Design the end piece that joins an actuator's rod to a wheelchair seat. Everything is measured from the rod's front face. The rod is 22 mm outside, with an M20 x 1 thread 14 mm deep. The pin's centre is 10 mm ahead of the face, square to the rod.

The seat has a welded lug, 5 mm thick, with a 10 mm eye and 8 mm of radius about it. An 8 mm clevis pin goes through. Two flanged bronze bushes carry it, 10 mm outside with 12 x 1.5 mm flanges. One is 16 mm long over all; it is lifted out by hand to let the lug in and goes back through the lug's eye. The other is 5.5 mm long and stays pressed in on the far side.

Load is 1,500 N, push or pull, 2,500 N in a jam. The pin must end up parallel to another, in the eye at the rear of the actuator's housing. Road spray; 10,000 a year.

I turn it from free-cutting steel to 22 mm, flush with the rod, then mill the slot and bore across. Blackening protects only while it holds oil, and road spray soon washes that off: as drawn, the fork will rust between services. It must be zinc-plated and passivated instead, with the bore and the thread cut to allow for the plating, and activator put on the thread so that the adhesive cures on zinc.

The slot is 6 mm wide for the 5 mm lug and 20 mm deep, so its floor lies 9 mm behind the pin and clears the lug's 8 mm round. A 10 mm bore takes both bushes. The long one's flange sits in a 13 mm recess, 9 mm from the axis; its body then reaches 2.5 mm into the far cheek and stops 0.5 mm short of the pressed bush. That one's flange seats on a spot face 10 mm from the axis.

Beside the bore the two cheeks keep about 96 mm², so a 2,500 N pull gives 26 MPa. The M20 x 1 spigot is 12 mm long. Its fine pitch lets the fork be backed off by less than 0.5 mm to bring the pins parallel, then locked with adhesive.

The model, in CadQuery:

```python
"""Fork. z = 0 is the rod's front face, and +y is up as fitted; ROD_TO and PIN_AT count from a point inside the actuator, and only their difference is used."""

import math
import cadquery as cq

EDGE = 0.5  # lead-in chamfers
RELIEF = 2
ROD_D = 22
ROD_THREAD = 20
ROD_TO = 242
FORK_L, FORK_SLOT_W, FORK_SLOT_L, FORK_SPIGOT, PIN_AT = 21, 6, 20, 12, 252
PIN_BUSH_D = 10
PIN_BUSH_EDGE = 0.3
RECESS_D, RECESS_AT, SPOT_AT = 13, 9, 10  # from the rod's axis: the long bush's flange is sunk in the upper cheek, the short one's stands proud of the lower


def threaded_spigot(diameter, end, shoulder):
    """From its chamfered end to the relief at its shoulder."""
    way, r = math.copysign(1, shoulder - end), diameter / 2
    return [(r - 0.7, end), (r, end + 0.7 * way), (r, shoulder - RELIEF * way), (r - 0.7, shoulder - RELIEF * way), (r - 0.7, shoulder)]


FORK_OUT = threaded_spigot(ROD_THREAD, -FORK_SPIGOT, 0) + [(ROD_D / 2, 0), (ROD_D / 2, FORK_L - EDGE), (ROD_D / 2 - EDGE, FORK_L)]

fork = (
    cq.Workplane("XZ")
    .polyline([(0, -FORK_SPIGOT), *FORK_OUT, (0, FORK_L)])
    .close()
    .revolve(360, (0, 0, 0), (0, 1, 0))
)

slot = cq.Workplane("XY", origin=(0, 0, FORK_L - FORK_SLOT_L)).box(
    2 * ROD_D, FORK_SLOT_W, FORK_SLOT_L, centered=(True, True, False)
)

# the pin's bore, with the flanges' seats, and the bore's lead-ins
pin_bore = (
    cq.Workplane("XY", origin=(0, 0, PIN_AT - ROD_TO))
    .polyline([
        (0, -ROD_D),
        (RECESS_D / 2, -ROD_D),
        (RECESS_D / 2, -SPOT_AT),
        (PIN_BUSH_D / 2 + PIN_BUSH_EDGE, -SPOT_AT),
        (PIN_BUSH_D / 2, -SPOT_AT + PIN_BUSH_EDGE),
        (PIN_BUSH_D / 2, RECESS_AT - PIN_BUSH_EDGE),
        (PIN_BUSH_D / 2 + PIN_BUSH_EDGE, RECESS_AT),
        (RECESS_D / 2, RECESS_AT),
        (RECESS_D / 2, ROD_D),
        (0, ROD_D),
    ])
    .close()
    .revolve(360, (0, 0, 0), (0, 1, 0))
)

result = fork.cut(slot).cut(pin_bore)
```
